- Sits between a locknut and the inner ring of a taper bearing 32008 at a link pivot.
- Shaft: M40 x 1.5 thread that runs 13.5 mm past the inner ring's face.
- Locknut: 9 mm thick, bearing face 50 mm across, 58 mm outside.
- The bearing's cage sticks out past the ring's face on this side; nothing wider than 46 mm may touch the inner ring there, or come within 4 mm of its face.
- Load: the nut's clamping force.
- In grease, behind a cap.
- Four to a robot, so 240 a year.

The nut's face is wider than the 46 mm allowed, so on its own it would rub on the cage. This ring lifts it clear: 46 mm outside, the most the cage permits, and 40.1 mm inside to pass the thread.

It is 4 mm thick, just the room that the cage needs. With the 9 mm nut that uses 13 of the 13.5 mm of shaft, so the nut does not stand out past its end; with a ring of 5 mm it would.

The faces have about 320 mm² between their chamfers, and every 10 kN of clamping puts only 31 MPa on them. Plain C45, turned and parted from bar, needs no hardening. The edges have 0.3 mm chamfers.

The part in FreeCAD (millimetres):

```python
"""Nut ring."""

import FreeCAD as App
import Part
from FreeCAD import Vector

BORE = 40
ABUTMENT = 46  # the largest shoulder that clears the cage at the cone's small end
NUT_RING_T = 4
EDGE = 0.3


def ring(outside, inside, z0, z1, edge=0.5):
    base = Vector(0, 0, z0)
    body = Part.makeCylinder(outside / 2, z1 - z0, base)
    body = body.cut(Part.makeCylinder(inside / 2, z1 - z0, base))
    rims = [e for e in body.Edges if isinstance(e.Curve, Part.Circle)]
    return body.makeChamfer(edge, rims)


result = ring(ABUTMENT, BORE + 0.1, 0, NUT_RING_T, EDGE)
Part.show(result)
```
